Design the lower shell of a ring-shaped float for a pond aerator, 40 a year. It carries 70 kg, the whole float's own weight included, plus 20 kg of weed, in sun and fresh or brackish water.

Datum: the deck's underside and the float's axis. The deck is a flat HDPE ring, 1,100 mm outside and 350 mm inside, welded to the shell from below. Three steel posts at 210 mm radius, 120 degrees apart, pass through the floor with 16 mm ends. Their inner plates expect the floor's inside 109 mm below the datum and 4 mm of floor there. A 30 mm rubber gasket seals each post from outside.

The shell will be filled with foam after welding, through openings that take 20 mm plugs, clear of the posts. Tooling money is short. An air pipe's fender swings in the well and reaches 152 mm from the axis at rest.

A deep, open trough in small numbers suits vacuum forming: HDPE sheet over one ring-shaped tool. HDPE also welds to the deck.

The trough is 114 mm high with a mean wall of 5 mm. Its sides have 3 degrees of draft so that it leaves the tool, and its lower corners are rounded, 20 mm outside and 12 mm at the well. The water plane is about 0.82 m², so 90 kg sink it 110 mm.

The rims stand 4 mm inside the deck's outer edge and 2 mm behind its inner one. That covers scatter in shrinkage and leaves a corner for the weld. The well stays at least 177 mm in radius, 25 mm clear of the fender at rest.

Formed sheet varies in thickness, which would upset the gaskets. So a 34 mm seat is faced to 4 mm of floor round each 17 mm post hole. Two 20 mm holes, opposite each other at 400 mm radius, let foam in and air out.

The model, in FreeCAD:

```python
"""Hull. z = 0 is the underside of its floor, 114 mm below the datum; z points up to the deck."""

import FreeCAD as App
import Part
from FreeCAD import Vector
from math import cos, radians, sin, tan

FLOAT_D, WELL_D = 1100, 350
FLOAT_H = 120
DECK_T = 6
RIM_OVERHANG, WELL_OVERHANG = 4, 2  # the deck lies flat on the hull's rims and is welded from below; it covers 0.5 % of scatter in their shrinkage
HULL_WALL, HULL_DRAFT, HULL_CORNER, WELL_CORNER = 5, 3, 20, 12  # the mean wall: the floor forms thicker, the well thinner
GASKET_SEAT_D, GASKET_SEAT_T = 34, 4  # under each anchor the floor is faced to this thickness, measured from its tool side
HULL_H = FLOAT_H - DECK_T
GASKET_SEAT_Z = HULL_WALL - GASKET_SEAT_T
FILL_R, FILL_D, FILL_ANGLES = 400, 20, (60, 240)  # filling and vent hole for the foam
ANCHOR_R, ANCHOR_ANGLES = 210, (0, 120, 240)
POST_HOLE = 17


def section(points):
    """A half section through the axis, from (radius, z) corners; a third number rounds that corner."""
    corners = [Vector(p[0], 0, p[1]) for p in points]
    bends = []
    for i, p in enumerate(points):
        corner = corners[i]
        if len(p) > 2:
            back = (corners[i - 1] - corner).normalize()
            ahead = (corners[(i + 1) % len(corners)] - corner).normalize()
            half = back.getAngle(ahead) / 2
            reach = p[2] / tan(half)
            middle = corner + (back + ahead).normalize() * (p[2] / sin(half) - p[2])
            bends.append((corner + back * reach, middle, corner + ahead * reach))
        else:
            bends.append((corner,))
    edges = []
    for i, bend in enumerate(bends):
        edges.append(Part.LineSegment(bends[i - 1][-1], bend[0]).toShape())
        if len(bend) > 1:
            edges.append(Part.Arc(*bend).toShape())
    return Part.Face(Part.Wire(edges))


def polar(r, angle):
    return r * cos(radians(angle)), r * sin(radians(angle))


def circle_of(r, angles, z=0):
    return [Vector(*polar(r, a), z) for a in angles]


def trough(inset, top):
    """Corners of the hull's skin, inset from its outside, from the rim down and up again to the well."""
    slope, side = tan(radians(HULL_DRAFT)), inset / cos(radians(HULL_DRAFT))
    outer = lambda z: FLOAT_D / 2 - RIM_OVERHANG - side - (HULL_H - z) * slope
    inner = lambda z: WELL_D / 2 + WELL_OVERHANG + side + (HULL_H - z) * slope
    return [(outer(top), top), (outer(inset), inset, HULL_CORNER - inset), (inner(inset), inset, WELL_CORNER - inset), (inner(top), top)]


hull = section(trough(0, HULL_H) + trough(HULL_WALL, HULL_H)[::-1]).revolve(Vector(0, 0, 0), Vector(0, 0, 1), 360)
for p in circle_of(ANCHOR_R, ANCHOR_ANGLES, -HULL_WALL):
    hull = hull.cut(Part.makeCylinder(POST_HOLE / 2, 3 * HULL_WALL, p))
    hull = hull.cut(Part.makeCylinder(GASKET_SEAT_D / 2, HULL_WALL + GASKET_SEAT_Z, p))
for p in circle_of(FILL_R, FILL_ANGLES, -HULL_WALL):
    hull = hull.cut(Part.makeCylinder(FILL_D / 2, 3 * HULL_WALL, p))

result = hull
Part.show(result)
```
